Needed 4,000 times a year, this bearing lets a hardened lever rock by 26° three times a second in a small air gripper. The lever is 4 mm thick with a 5.5 mm H6 bore in a hub of 8.2 mm, and must stay in the middle of a body slot 9 mm wide; the bearing turns on a still, ground steel sleeve of 3.97 mm and carries up to 160 N, with grease from assembly only, at 5 to 60 °C.

A short swing under 160 N suits a plain bearing. Phosphor bronze runs well on hardened steel with little grease, and the load over the bore is only 160 / (4 × 8.1) = 4.9 MPa. The bush is turned and reamed in one chucking, so its bore and outside are true to each other. At 5.52 mm it is tight in the lever; the bore is made 4.02 mm and closes to about 4 in the press, for 0.03 mm of running play. Its 8.7 mm length nearly fills the slot, so the bush also keeps the lever from wandering sideways. A 7 mm collar, 2.35 mm long, stops the press at the right depth and puts the lever in the middle. Chamfers at both ends of the bore lead the sleeve in.

The model, in FreeCAD:

```python
"""Lever bush."""

import FreeCAD as App
import Part
from FreeCAD import Vector

LEAD = 0.3  # lead-in chamfer
LEVER_T = 4
LEVER_BUSH_D, LEVER_BUSH_L, LEVER_COLLAR_D = 5.52, 8.7, 7  # pressed in up to its collar
LEVER_BUSH_HOLE = 4.02  # closes to 4 in the press

bottom = Vector(0, 0, -LEVER_BUSH_L / 2)
bush = Part.makeCylinder(LEVER_BUSH_D / 2, LEVER_BUSH_L, bottom)
collar = Part.makeCylinder(LEVER_COLLAR_D / 2, (LEVER_BUSH_L - LEVER_T) / 2, Vector(0, 0, LEVER_T / 2))
bush = bush.fuse(collar).removeSplitter()
bush = bush.cut(Part.makeCylinder(LEVER_BUSH_HOLE / 2, LEVER_BUSH_L, bottom))
ends = [e for e in bush.Edges if abs(abs(e.CenterOfMass.z) - LEVER_BUSH_L / 2) < 1e-4]
bush = bush.makeChamfer(LEAD, ends)

result = bush
Part.show(result)
```
